- With it the operator rolls a drilling machine's 280 kg head along its arm, 126 mm for each turn.
- Shaft: 13 mm with a key 5 x 5 x 20 mm, in front of a 15 mm shoulder. The 13 mm part is 27 mm long; an M10 stud and a round nut, 42 mm across, follow and clamp the wheel.
- Expected effort: about 6 N m, with no more than 80 N at the hand.
- Two feed levers swing behind it. At a radius of 90 mm they come forward to 16 mm behind the shoulder; their knobs stay outside a radius of 160 mm.
- Oily hands, coolant, chips.
- 300 a year.

6 N m at 80 N asks for a radius of 75 mm or more. I make the wheel 178 mm across. At the middle of its rim, 81 mm out, the hand pushes with about 74 N, and the levers' knobs stay well outside.

It is cast in iron in one piece, parted through rim and spokes. The rim is round for the hand and 16 mm thick, with a narrow web along its inside; it is polished and chromed against coolant and sweat.

The hub is 30 mm long, 3 mm longer than its seat on the shaft, so the nut clamps the wheel and not the shaft's end. The rim stands forward on the hub, its back 14 mm ahead of the shoulder. That leaves about 30 mm to the levers for the fingers. Three spokes of 24 x 10 mm join hub and rim. The hub is faced, reamed to 13 mm and broached for the key.

CAD program (build123d, mm):

```python
"""Handwheel."""

from collections import namedtuple
from build123d import *

CUT = Mode.SUBTRACT
FOOT_R = 4
KEY = {5: (5, 3, 2.3), 6: (6, 3.5, 2.8), 8: (7, 4, 3.3), 14: (9, 5.5, 3.8)}  # DIN 6885: height, depth in shaft and hub
Key = namedtuple("Key", "shaft width length z")
HANDWHEEL_KEY = Key(13, 5, 20, 296)
HANDWHEEL_D = 178
HANDWHEEL_HUB = 30
HANDWHEEL_RIM_Z = 22
HANDWHEEL_RIM_R = 8
HANDWHEEL_WEB = 135
HANDWHEEL_BOSS = 54
SPOKES = 3
SPOKE = (24, 10)
SPOKE_R = 2.5


def outline(points, plane=Plane.XY, r=0):
    with BuildSketch(plane) as sketch:
        Polygon(*points, align=None)
        if r:
            fillet(sketch.vertices(), r)
    return sketch.sketch


def prism(points, plane, start, end, mode=Mode.ADD, r=0):
    extrude(outline(points, plane.offset(start), r), end - start, dir=plane.z_dir, mode=mode)


def corners(u0, u1, v0, v1):
    return [(u0, v0), (u1, v0), (u1, v1), (u0, v1)]


def block(x0, x1, y0, y1, z0, z1, mode=Mode.ADD, r=0, on=Location()):
    """A box between planes; r rounds its edges along z."""
    prism(corners(x0, x1, y0, y1), Plane(on), z0, z1, mode, r)


def revolved(profile, mode=Mode.ADD, on=Location()):
    """A body of revolution about z from (diameter, z) corners."""
    revolve(on * outline([(d / 2, z) for d, z in profile], Plane.XZ), Axis.Z.located(on), mode=mode)


def blend(r=FOOT_R):
    """Rounds the seams where the last feature met the body."""
    fillet(edges(Select.NEW), r)


def keyed_bore(key, z0, z1, turn=0, blind=False):
    """A bore with a lead-in at each open end, and its keyway."""
    foot = [(key.shaft, z0)] if blind else [(key.shaft + 1, z0), (key.shaft, z0 + 0.5)]
    revolved([(0, z0), *foot, (key.shaft, z1 - 0.5), (key.shaft + 1, z1), (0, z1)], CUT)
    block(0, key.shaft / 2 + KEY[key.width][2], -key.width / 2, key.width / 2, z0 + key.width * blind, z1, CUT, on=Rot(0, 0, turn))


def handwheel_skin():
    """As cast, parted through rim and spokes."""
    middle, rim_r, outer = HANDWHEEL_RIM_Z, HANDWHEEL_RIM_R, HANDWHEEL_D - 2.5 * HANDWHEEL_RIM_R
    with BuildPart() as part:
        with BuildSketch(Plane.XZ.rotated((0, 0, 180 / SPOKES))):
            with BuildLine():
                barrel = ThreePointArc((HANDWHEEL_BOSS / 2 - 3, 0), (HANDWHEEL_BOSS / 2, middle), (HANDWHEEL_BOSS / 2 - 0.4, HANDWHEEL_HUB))
                Polyline(barrel @ 1, (0, HANDWHEEL_HUB), (0, 0), barrel @ 0)
            make_face()
        revolve()
        for angle in range(0, 360, 360 // SPOKES):
            with BuildSketch(Plane(Rot(0, 0, angle - 2) * Pos(0, 0, middle) * Rot(0, 90, 0))):
                SlotOverall(*SPOKE, rotation=90)
            extrude(amount=HANDWHEEL_D / 2 - rim_r)
            blend(SPOKE_R)
        with Locations((0, 0, middle)):
            Torus(HANDWHEEL_D / 2 - rim_r, rim_r)
        revolved([(HANDWHEEL_WEB, middle - 3), (outer, middle - 4.5), (outer, middle + 4.5), (HANDWHEEL_WEB, middle + 3), (HANDWHEEL_WEB - 1, middle)])
    return part.part


with BuildPart() as part:
    add(handwheel_skin())
    keyed_bore(HANDWHEEL_KEY, 0, HANDWHEEL_HUB)

result = part.part
```
